- Fixed half of a drone's outer-rotor motor: carries stator and bearings, and closes the housing below.
- Datum z = 0: the housing's top face, 100 mm across.
- Six M3 screws come up through it at radius 45, at 30°, 90° and so on, reaching z = 6. They pass through round bosses of 4 mm radius, which can centre the base.
- Stator: bore 30, outside 92, from z = 14 to 26; its coils stand out 3.5 mm at each end.
- Two ball bearings, 12 x 24 x 6 mm, at z = 4 to 10 and 25 to 31; a 15 mm spacer parts their inner rings.
- The spinning bell's skirt, 101 mm inside and 104 outside, ends at z = 5.
- The shaft pulls up with 108 N; torque 3.5 N m; up to 4,200 rpm.
- Cooling air and three 3 mm leads pass through. Spray mist.
- 1,200 a year.

Bearings and stator must share one axis, so their seats are turned on one tower of 6061-T6. It fits the stator's bore and leaves 3 mm of wall round the upper bearing.

The lower bearing goes in from below, against a shoulder at z = 10. The shaft's upward pull therefore presses its outer ring onto solid metal. The upper seat is 0.2 mm deeper than its bearing, so the spacer sets the distance and the balls aren't preloaded.

The rim stops 1.5 mm under the bell's skirt, and a step of 49 mm radius rises 1 mm inside it, which makes spray turn a corner.

Milling then thins the floor to 2 mm, leaving six bosses with M3 threads. Small remnants of a 1 mm step on them centre the base on the housing's bosses. Six 14 mm holes pass the air, and one of them the leads.

The model, in build123d:

```python
"""Motor base."""

import math
from build123d import *

LEAD_IN = 0.5
POD_D = 100
POD_WALL = 2.2
POD_SCREW_R, POD_BOSS_R = 45, 4
MOTOR_D = 104
BASE_RIM, BASE_STEP, BASE_RECESS, BASE_SEAT, BASE_TOWER = 3.5, 6, 4, 14, 31
BASE_VENT_R, BASE_VENT_D, BASE_ROOM_R, BASE_BOSS_R = 30, 14, 47, 5.5
BEARING_D = 24
BEARING_W = 6
STATOR_BORE = 30
BEARING_FLOAT = 0.2  # the upper bearing is bonded where the spacer holds it, clear of its shoulder


def polar(r, degrees):
    return r * math.cos(math.radians(degrees)), r * math.sin(math.radians(degrees))


def half_section(points):
    """The face that is revolved about Z, from (radius, z) corners."""
    return Face(Wire.make_polygon([(r, 0, z) for r, z in points]))


POD_SCREWS = [polar(POD_SCREW_R, 30 + 60 * k) for k in range(6)]


def pod_room(radius=POD_D / 2 - POD_WALL, boss=POD_BOSS_R):
    """A round room that leaves a boss at each of the pod's screws."""
    with BuildSketch() as room:
        Circle(radius)
        with Locations(*POD_SCREWS):
            Circle(boss, mode=Mode.SUBTRACT)
        fillet([v for v in room.vertices() if abs(v.Y) > 1 and math.hypot(v.X, v.Y) > radius - 0.01], 5.2)
    return room.sketch


SEAT_R, TOWER_R, SPIGOT_R = BEARING_D / 2 + 0.01, STATOR_BORE / 2 - 0.02, POD_SCREW_R - POD_BOSS_R - 0.1
BASE_TOP = [(TOWER_R - LEAD_IN, BASE_TOWER), (TOWER_R, BASE_TOWER - LEAD_IN), (TOWER_R, BASE_SEAT), (17, BASE_SEAT), (17, BASE_STEP), (49, BASE_STEP), (49, BASE_RIM), (MOTOR_D / 2 - 0.5, BASE_RIM), (MOTOR_D / 2, BASE_RIM - 0.5), (MOTOR_D / 2, 0)]
BASE_UNDER = [(SPIGOT_R, 0), (SPIGOT_R, -1), (38, -1), (38, BASE_RECESS)]
BASE_BORE = [(SEAT_R + 0.3, BASE_RECESS), (SEAT_R, BASE_RECESS + 0.3), (SEAT_R, BASE_RECESS + BEARING_W), (11, BASE_RECESS + BEARING_W),
             (11, BASE_TOWER - BEARING_W - BEARING_FLOAT), (SEAT_R, BASE_TOWER - BEARING_W - BEARING_FLOAT), (SEAT_R, BASE_TOWER - 0.3), (SEAT_R + 0.3, BASE_TOWER)]
BASE_VENTS = [polar(BASE_VENT_R, 60 * k) for k in range(6)]

with BuildPart() as base:
    revolve(half_section(BASE_TOP + BASE_UNDER + BASE_BORE), Axis.Z)
    with BuildSketch(Plane.XY.offset(BASE_RECESS)):
        add(pod_room(BASE_ROOM_R, BASE_BOSS_R))
    extrude(amount=-BASE_STEP, mode=Mode.SUBTRACT)
    with Locations(*POD_SCREWS):
        Hole(3 / 2)
    with Locations(*BASE_VENTS):  # the phase leads pass through one
        Hole(BASE_VENT_D / 2)

result = base.part
```
